A weather cover for a hexagonal fire pit has a flat top and a skirt. This piece is one third of the skirt and spans two neighbouring sides.

- The top is 626 mm across flats, so each side is 361.4 mm long. All seams take 6 mm of material.
- From the top seam it hangs 281 mm to the housing's lower edge, then runs 45 mm inward underneath.
- A 3 mm cord, threaded in at the corners after sewing, draws the lower edge tight all round.
- Rain, sun and wind; the pit is cold when covered.
- Three pieces are packed in a stack, each within 420 x 380 x 15 mm.
- 60,000 a year.

Cutting two sides in one length saves a seam at the corner between them. The piece is a straight strip of 0.5 mm PVC-coated polyester, cut on a steel-rule die; the coating keeps rain out and the edges from fraying.

Its length is two sides plus a seam allowance at each end, 735 mm. The finished depth is 281 + 45 + 6 = 332 mm. An 18 mm hem is turned inward round the cord. It stops 15 mm short of the middle corner on either side, so the cord can be threaded and pulled in the 30 mm between. At the strip's ends it runs up to the seam line and leaves only the allowance free.

For packing, the strip is doubled at its middle corner. The fold is loose, 5.5 mm in inside radius, which leaves room for both hems and the cord between the layers and does not crease the coating. Folded, it measures about 364 x 334 x 12 mm.

The part in CadQuery (millimetres):

```python
"""Cover skirt. Two sides of the skirt, doubled at the corner between them; the hem lies inside, and is open at that corner for threading the cord.
The upper cut edge lies on y = 0 and the top seam on y = 6; y runs down to the hem."""

from math import pi, radians, tan
import cadquery as cq

HEIGHT, SIDES = 380, 6
CORNER = 360 / SIDES
MITRE = tan(radians(CORNER / 2))
BASE_AF = 535.2
BASE_H = 100
SEAT_DEPTH = 10
RIM_H = 11
RIM_Z = HEIGHT - SEAT_DEPTH + RIM_H
CLOTH, COVER_AF, ALLOWANCE = 0.5, 626, 6  # open size and seam allowance
DROP = RIM_Z - BASE_H + (COVER_AF - BASE_AF) // 2  # down the housing and in under it, where the drawcord holds it
COVER_H = DROP + ALLOWANCE
HEM = 18
CORD_D = 3
LOOSE_R = 5.5
SKIRT_H = 2 * (LOOSE_R + CLOTH)
LEG = COVER_AF * MITRE + ALLOWANCE - pi * (LOOSE_R + CLOTH / 2) / 2  # one side of the hexagon


def cloth_fold(radius, width):
    """Half a turn of cloth along y, from a layer on z = 0 up to the next; it bulges to -x."""
    outer = radius + CLOTH
    return (
        cq.Workplane("XZ")
        .moveTo(0, 0)
        .threePointArc((-outer, outer), (0, 2 * outer))
        .lineTo(0, 2 * outer - CLOTH)
        .threePointArc((-radius, outer), (0, CLOTH))
        .close()
        .extrude(-width)
    )


hem_l = LEG - 2 * ALLOWANCE
side = (
    cq.Workplane("XY")
    .box(LEG, COVER_H, CLOTH, centered=False)
    .union(
        cloth_fold(CORD_D / 2, hem_l)
        .rotate((0, 0, 0), (0, 0, 1), -90)
        .translate((ALLOWANCE, COVER_H, 0))
    )
    .union(
        cq.Workplane("XY")
        .box(hem_l, HEM, CLOTH, centered=False)
        .translate((ALLOWANCE, COVER_H - HEM, CLOTH + CORD_D))
    )
)
skirt = (
    side
    .union(cloth_fold(LOOSE_R, COVER_H))
    .union(side.mirror("XY", (0, 0, SKIRT_H / 2)))
)

result = skirt
```
